Each finger of our air gripper needs a plain bearing at its pivot. It is pressed into a 7.00 mm hole through a steel finger 13.9 mm thick and turns on a hardened, ground pin of 4.97 mm. Aluminium cheeks lie 0.05 mm from each side of the finger, and the bearing must not rub on them.

The finger swings through 20° and back, 180 times a minute, under about 200 N, or 400 N if one finger takes all the thrust. Nobody can reach the bearing with grease once the gripper is built. The hall is dry, at 5 to 50 °C. Quantity: 4,000 a year.

A short swing under load never builds a full oil film, so the bearing needs a soft, machinable metal against the hard pin and its own store of grease. Brass C360 bar, turned and reamed in one chucking, gives both cheaply.

The outside is 7.03 mm, a 0.03 mm press in the finger. Pressing closes the bore, so it is reamed to 5.03 mm and ends near 5.00, which leaves 0.03 mm of play on the pin.

A chamber 5.4 mm in diameter and 3 mm long in the middle holds the grease. About 10 mm of bearing length remains, and 200 N over 5 x 10 mm is 4 MPa, or 8 MPa in the worst case. At 13.6 mm long the bush sits 0.15 mm below each face of the finger. Chamfers of 0.3 mm lead it into its seat and lead the pin into its bore.

The part in FreeCAD (millimetres):

```python
"""Pivot bush."""

import FreeCAD as App
import Part
from FreeCAD import Vector

EDGE = 0.3  # lead-in at mouths and edges
PIVOT_D = 5
BUSH_SEAT_D, BUSH_PRESS, BUSH_L = 7, 0.03, 13.6
BUSH_BORE_D = PIVOT_D + 0.03  # pressing closes it to the pivot's size
GREASE_D, GREASE_W = 5.4, 3  # grease chamber in the middle of the bush

bush = Part.makeCylinder((BUSH_SEAT_D + BUSH_PRESS) / 2, BUSH_L)
bush = bush.cut(Part.makeCylinder(BUSH_BORE_D / 2, BUSH_L))
bush = bush.makeChamfer(EDGE, [e for e in bush.Edges if isinstance(e.Curve, Part.Circle)])
grease = Part.makeCylinder(GREASE_D / 2, GREASE_W, Vector(0, 0, (BUSH_L - GREASE_W) / 2))
bush = bush.cut(grease)

result = bush
Part.show(result)
```
